At each upper corner of a grooming table's overhead bar, a vertical sleeve 25.4 mm wide meets a horizontal tube 19 or 23 mm wide, depending on the side. A diagonal brace stiffens that right angle. Its centreline meets the sleeve's inner face and the tube's underside 88 mm from the corner where those two faces meet. When a dog pulls on its loop, the corner sees up to 70 Nm in the plane of the two members. The bar is handled, splashed and wiped all day, beside the dog's head, so it must not rust or have sharp edges. Two per table makes 4,000 a year.

A straight strut between the two faces turns the corner's bending into a push or pull along itself. It passes 88 x cos 45° = 62 mm from the corner, so 70 Nm becomes about 1.1 kN. In a 19 x 19 x 1.2 mm tube that is roughly 13 MPa, so the wall can stay thin.

The 19 mm width equals the narrower bar and lies inside the wider bar and the sleeve, so the brace never overhangs an edge. With 88 mm on each leg, the centreline length is 88 / cos 45° = 124.5 mm.

Both ends are sawn at 45 degrees, leaning opposite ways, so they lie flat on the two faces and close the tube. I use 304 stainless, which won't rust when wiped and splashed. The brace is TIG-welded, and polishing afterwards smooths the edges. Welding all round seals the brace, and without a vent the hot air inside would blow through the last of the bead. So I ask the designer of the two horizontal tubes for a 3 mm hole in the underside of each, on its centreline and 88 mm from the corner, drilled before welding. The brace's open end covers the hole, and the air leaves through the tube's open far end.

The model, in CadQuery:

```python
"""Brace. The origin is the middle of its centreline, which runs along X; the corner that it stiffens lies 62 mm away, toward +Y."""

import math
import cadquery as cq

INNER_BAR = (19, 19, 1.2)
CORNER = 1.5  # outside corner radius of a tube, in walls
BRACE_REACH = 88
BRACE_L = BRACE_REACH / math.cos(math.radians(45))

w, h, wall = INNER_BAR

bore = (
    cq.Workplane("XY")
    .box(2 * BRACE_L, w - 2 * wall, h - 2 * wall)
    .edges("|X")
    .fillet((CORNER - 1) * wall)
)
tube = (
    cq.Workplane("XY")
    .box(2 * BRACE_L, w, h)
    .edges("|X")
    .fillet(CORNER * wall)
    .cut(bore)
)

# The ends are mitred at 45 degrees, with the long side at -Y; one covers the 3 mm vent hole in the horizontal tube
mitre = (
    cq.Workplane("XY")
    .polyline([
        (-BRACE_L / 2 - w, -w),
        (BRACE_L / 2 + w, -w),
        (BRACE_L / 2 - w, w),
        (-BRACE_L / 2 + w, w),
    ])
    .close()
    .extrude(h, both=True)
)
brace = tube.intersect(mitre)

result = brace
```
